Two nested vertical shafts turn in opposite directions, and this washer keeps the end of the outer one off a gear wheel on the inner one. The inner shaft's journal is 19.95 mm. The outer shaft's end face spans 24 to 31 mm in diameter inside its chamfers and stands 2 mm above the wheel's steel face, which is unbroken from 24 to 40 mm in diameter. About 30 N presses down, at 101 rpm between the two faces. Grease reaches the place, but only when the machine is serviced. End play is set elsewhere. Production is 120 machines a year, with one washer each.

Steel on steel with little grease would gall, so the washer is phosphor bronze. The load is light: 30 N over a ring from 24 to 31 mm, about 300 mm², is 0.1 MPa. At a mean radius of 13.75 mm, 101 rpm is 0.15 m/s. A plain washer copes with that, and a needle thrust bearing with its two running washers would not fit in 2 mm anyway.

The bore is 20.1 mm, 0.15 mm over the journal, so the washer floats and can turn with either face. The outside is 34 mm: wider than the shaft's end, so it supports all of that face, yet inside the wheel's unbroken 40 mm.

It is turned and parted off the bar, then ground to 2 mm, because its thickness sets the height of the outer shaft.

CAD program (build123d, mm):

```python
"""Lower thrust washer."""

from functools import cache
from build123d import *

LOOSE = 0.1  # round a spacer or spigot
FACE_W = 16
CORE_GEAR_Z, GEAR_PITCH = 232, 24
SUN_GEAR_Z = CORE_GEAR_Z + GEAR_PITCH
SHAFT_END = 6  # below a tube's gear wheel
SUN_SHAFT_Z = SUN_GEAR_Z - SHAFT_END
LOWER_THRUST_D = 34
JOURNAL = 20
CUT = Mode.SUBTRACT


def annulus(outside, inside, plane=Plane.XY):
    with BuildSketch(plane) as sketch:
        Circle(outside / 2)
        Circle(inside / 2, mode=CUT)
    return sketch.sketch


@cache
def make_tube(outside, inside, length):
    with BuildPart() as tube:
        extrude(annulus(outside, inside), length)
    return tube.part


result = make_tube(LOWER_THRUST_D, JOURNAL + LOOSE, SUN_SHAFT_Z - CORE_GEAR_Z - FACE_W)
```
